- Leads a flat five-wire cable out of a servo's end wall and keeps a 20 N tug off the solder joints inside.
- Datum: outer face of the wall, on the cable's centreline, x outward.
- Cable: five PVC-insulated wires, 0.8 mm each at 0.82 pitch, joined by webs; 4.1 mm wide overall.
- Wall: x -1.1 to 0, with a notch 5.4 wide and 2.4 high, corners R0.6. The notch is open below until a cover closes it.
- Inside, 9 mm of width is free, and 4 mm of depth behind the wall.
- Outside, the cable passes between posts 7 mm apart.
- The cable is bent by hand during fitting; dust should stay out.
- Quantity: 100,000 a year.

The cable must flex outside the wall and hold fast within it. Soft TPE, moulded directly over the cable, does both in one piece and, in a grade made for PVC, bonds to the insulation over 6.4 mm.

- An inner flange, 8.4 × 4.6 × 1.5 mm, takes the tug. It bears on about 16 mm² of wall above and beside the notch: 20 / 16 = 1.3 MPa.
- The bond covers about 10 mm of cable outline × 6.4 mm, so it sees 20 / 64 = 0.3 MPa.
- The neck is 2.7 mm high in a 2.4 mm notch. The closing cover squeezes it, which keeps dust out.
- A 6.4 × 3.3 mm collar stops it from being pushed in, and passes the posts.
- The sleeve runs on for 3.5 mm with 2° of taper. Its mouth is widened to 4.3 × 1.4 mm for the last 0.8 mm.

CAD program (CadQuery, mm):

```python
"""Strain relief. Moulded over the lead, and bonded to its insulation. Along x, from the outside of the end wall."""

import cadquery as cq

LOWER_SEAM = 3.0
TOP_EDGE_R = 0.15
LEAD_IN = 0.3
WALL = 1.1
LEAD_Z = 4.2
SLEEVE_W, SLEEVE_H, SLEEVE_R, SLEEVE_L, SLEEVE_TAPER = 5.6, 2.7, 0.9, 3.5, 2.0
COLLAR_W, COLLAR_H, COLLAR_R, COLLAR_L = 6.4, 3.3, 1.0, 1.1
FLANGE_W, FLANGE_H, FLANGE_L = 8.4, 4.6, 1.5  # takes a pull on the lead to the inside of the wall
NOTCH_W, NOTCH_R, NECK_SQUEEZE = 5.4, 0.6, 0.3  # the case and the bottom cover squeeze the soft neck
NOTCH_H = 2 * (LEAD_Z - LOWER_SEAM)
WIRE_D, WIRE_PITCH, WIRE_WEB = 0.8, 0.82, 0.4
WIRE_COLOURS = ("black", "red", "white", "yellow", "brown")
MOUTH_W, MOUTH_H, MOUTH_DEPTH = 4.3, 1.4, 0.8


def across(x):
    return cq.Workplane("YZ", origin=(x, 0, 0))


def rounded(width, height, radius):
    return cq.Sketch().rect(width, height).vertices().fillet(radius)


def lead(length):
    """The flat lead, to both sides of x = 0: five wires and the webs that join them."""
    wires = (
        across(0)
        .rarray(WIRE_PITCH, 1, len(WIRE_COLOURS), 1)
        .circle(WIRE_D / 2)
        .extrude(length, both=True)
    )
    web = (
        across(0)
        .rect((len(WIRE_COLOURS) - 1) * WIRE_PITCH, WIRE_WEB)
        .extrude(length, both=True)
    )
    return wires.union(web)


flange = (
    across(-WALL - FLANGE_L)
    .placeSketch(rounded(FLANGE_W, FLANGE_H, COLLAR_R))
    .extrude(FLANGE_L)
    .faces("<X")
    .edges()
    .fillet(TOP_EDGE_R)
)
collar = (
    across(0)
    .placeSketch(rounded(COLLAR_W, COLLAR_H, COLLAR_R))
    .extrude(COLLAR_L)
    .faces(">X")
    .edges()
    .fillet(TOP_EDGE_R)
)
neck = (
    across(-WALL)
    .placeSketch(rounded(NOTCH_W, NOTCH_H + NECK_SQUEEZE, NOTCH_R))
    .extrude(WALL)
)
sleeve = (
    across(COLLAR_L)
    .placeSketch(rounded(SLEEVE_W, SLEEVE_H, SLEEVE_R))
    .extrude(SLEEVE_L, taper=SLEEVE_TAPER)
    .faces(">X")
    .edges()
    .fillet(TOP_EDGE_R)
)
relief = flange.union(neck).union(collar).union(sleeve)

# the mouth, and the room that the lead takes
mouth = (
    across(COLLAR_L + SLEEVE_L)
    .placeSketch(rounded(MOUTH_W, MOUTH_H, LEAD_IN))
    .extrude(-MOUTH_DEPTH)
)
relief = relief.cut(mouth).cut(lead(COLLAR_L + SLEEVE_L))

result = relief
```
